Twelve magnets sit in a ring on this part, inside the turning case of a wind generator. It holds them and closes their magnetic circuit behind them.

- Datum: the case's axis and the floor this part lies on.
- Case: a recess 180.6 mm across and 2.5 mm deep, with six M4 threads on an 87 mm circle, the first at 9°. In the middle a bearing seat of 72 mm must stay uncovered.
- Magnets: 8 mm thick, from radius 48 to 88 mm, poles alternating. Each sends about 0.9 mWb through its back, half to either neighbour.
- The fixed winding begins 15.25 mm from the floor. That depth must take this part, the magnets and at least 1.2 mm of air.
- The opposite magnets pull the whole ring toward the winding with about 1.5 kN.
- Up to 720 rpm, in a closed case that may see condensation.
- 4,000 a year, two to a generator.

The flux decides the material and the thickness. Half of each magnet's 0.9 mWb runs sideways through the ring. Between its 73 mm bore and its 180 mm rim, a 6 mm plate offers 53.5 × 6 = 321 mm², so the steel works at 0.45 mWb / 321 mm² = 1.4 T. Mild steel carries that well. At 4 mm it would be 2.1 T, and the steel would saturate. With 8 mm magnets, 6 mm also leaves 1.25 mm of air.

The pull tries to dish the ring about its screws: 1,500 N × 26.6 mm, spread over the 246 mm of steel left on that circle, gives some 27 MPa.

It is therefore a flat plate, laser cut from S235, tumbled and zinc plated against condensation. Its rim has 0.3 mm of play in the case's recess, which centres it. The bore clears the bearing seat by 0.5 mm all round. Six 4.5 mm holes lie inside the magnets' ring, so the screws take none of the magnets' room.

The model, in OpenSCAD:

```openscad
// Magnet disc. Its origin lies on the axis at half its thickness, 3 mm from the case's floor.

$fn = 192;

disc_d = 180;
disc_bore = 73;
disc_t = 6;

// The bolt circle; first is the angle of the first bolt
screws_radius = 43.5;
screws_count = 6;
screws_first = 9;
screw_clearance = 4.5;  // M4, ISO 273

eps = 0.01;

// The places on the bolt circle
module circle_of_screws() {
    for (k = [0 : screws_count - 1])
        rotate([0, 0, screws_first + 360 * k / screws_count])
            translate([screws_radius, 0, 0])
                children();
}

module disc() {
    difference() {
        cylinder(d = disc_d, h = disc_t, center = true);
        cylinder(d = disc_bore, h = disc_t + 2 * eps, center = true);
        circle_of_screws()
            cylinder(d = screw_clearance, h = disc_t + 2 * eps, center = true);
    }
}

disc();
```
